The thigh's pitch actuator sits in a fork, and this is the fork's removable outer arm. Origin: the pitch axis, in the plane 1 mm beyond the actuator's rear end. A ball bearing of 45 x 55 x 6 mm sits on the actuator's journal from that plane outward.

The fork's back plate ends at the same plane, 68 to 84.5 mm behind the axis and 60 high. You may tap it. The arm goes on last, from outside, with the leg in place.

Standing on one leg tilts the joint with 77 N m. Over the 71 mm between its bearings that puts 1.1 kN on your part, up or down at the axis; count on double for a hard step. Left and right should be the same piece. We'll want 80 a year.

The load stands upright on an arm that reaches 68 mm forward, so height matters more than thickness. The arm uses the full 60 mm of the back plate and is 6.8 mm thick. At 2.2 kN it is bent beside the plate with 2,200 x 68 / (6.8 x 60² / 6) = 37 MPa.

Round the bearing it grows to a boss 72 mm across and 10 thick. That gives 8.5 mm of wall, a seat 6 mm deep, and a lip round a 53 mm hole that the outer ring stops on.

Three M6 screws, 21 mm apart in height and 76 behind the axis, fix it from outside. The outer two take the turning moment, 1.1 kN x 76 / 42 = 2 kN each, about what friction holds. A hard step doubles that to 4 kN, and on screws alone the arm would slip. So two hardened dowels, 5 x 14 mm, sit 10.5 mm above and below the middle screw, tight in the back plate to a depth of 7.5 mm and sliding in the arm. They can take the hard step alone: 2.2 kN x 76 / 21 = 8 kN each, or 8,000 / (5 x 6.5) = 246 MPa on the arm's holes, about half of 7075's yield. The fork's designer is asked for the back plate's two holes, reamed to 5 mm and 7.5 mm deep. Slip is still to be tested with the dowels in. All the heads are partly sunk.

It is 7075, milled in two set-ups. Upper and lower halves are alike, so it fits either hip.

The part in FreeCAD (millimetres):

```python
"""Hip cheek. x points outward, y to the back and z up. The origin is on the pitch axis, 65 mm inward of the plane that the bearing starts from."""

import math
import FreeCAD as App
import Part
from FreeCAD import Vector

HIP_PITCH_OUT = 26
HIP_ROLL_OUT = 83
SLIP = 0.04
SNUG = 0.02
LEAD = 0.4
PILOT = 1.5
CLEARANCE = 6.6
HEAD = 10
DRIVE_LENGTH = 90
BEARING = (45, 55, 6)  # bore, outside, width
FORK_H = 60
FORK_DISC = 72
FORK_CHEEK = 10
FORK_BOSS = (3.2, 2)
HIP_DOWEL = 5  # tight in the fork's back plate, sliding in the cheek
HIP_CHEEK_X = DRIVE_LENGTH + 1 - HIP_PITCH_OUT
BLEND = 8  # radius of a cutter in the inside corners


def blended():
    """The side view (y, z) of the disc and the panel as one, with the radius of a cutter in every inside corner."""
    r, h, end = FORK_DISC / 2, FORK_H / 2, HIP_ROLL_OUT + PILOT
    v = h + BLEND
    u = math.sqrt((r + BLEND) ** 2 - v ** 2)
    angle = math.degrees(math.atan2(v, u))
    up = Vector(0, 0, 1)
    return Part.Face(Part.Wire([
        Part.makeCircle(r, Vector(0, 0, 0), up, angle, 360 - angle),
        Part.makeCircle(BLEND, Vector(u, -v, 0), up, 90, 180 - angle),
        Part.makeLine(Vector(u, -h, 0), Vector(end, -h, 0)),
        Part.makeLine(Vector(end, -h, 0), Vector(end, h, 0)),
        Part.makeLine(Vector(end, h, 0), Vector(u, h, 0)),
        Part.makeCircle(BLEND, Vector(u, v, 0), up, 180 + angle, 270),
    ]))


def hole(d, z0, z1, at=(0, 0)):
    return Part.makeCylinder(d / 2, z1 - z0, Vector(at[0], at[1], z0))


# The cheek is drawn flat in its side view, with its thickness along z
high, edge = FORK_BOSS
plate = blended().extrude(Vector(0, 0, FORK_CHEEK - high))
boss = Part.makeCylinder(FORK_DISC / 2, high - edge, Vector(0, 0, FORK_CHEEK - high))
boss_edge = Part.makeCone(FORK_DISC / 2, FORK_DISC / 2 - edge, edge, Vector(0, 0, FORK_CHEEK - edge))
cheek = plate.fuse(boss.fuse(boss_edge)).removeSplitter()

# Bearing seat, with a lead-in at its mouth
_, outside, width = BEARING
seat = (outside + SNUG) / 2
cheek = cheek.cut(Part.makeCylinder(seat, width))
cheek = cheek.cut(Part.makeCone(seat + LEAD, seat, LEAD))
cheek = cheek.cut(hole(outside - 2, -0.5, FORK_CHEEK + 0.5))

# Clearance holes, with their counterbores
grip = 4
for z in (-21, 0, 21):
    at = (HIP_ROLL_OUT - 7, z)
    cheek = cheek.cut(hole(CLEARANCE, -0.5, FORK_CHEEK, at))
    cheek = cheek.cut(hole(HEAD + 0.6, grip, FORK_CHEEK, at))

for z in (-10.5, 10.5):
    cheek = cheek.cut(hole(HIP_DOWEL + SLIP, -0.5, FORK_CHEEK, (HIP_ROLL_OUT - 7, z)))  # reamed; the dowels take a hard step, which friction can't hold

# Stand it up: the side view into the yz plane, the thickness along x
cheek = cheek.removeSplitter()
cheek.Placement = App.Placement(Vector(HIP_CHEEK_X, 0, 0), App.Rotation(Vector(1, 1, 1), 120))

result = cheek
Part.show(result)
```
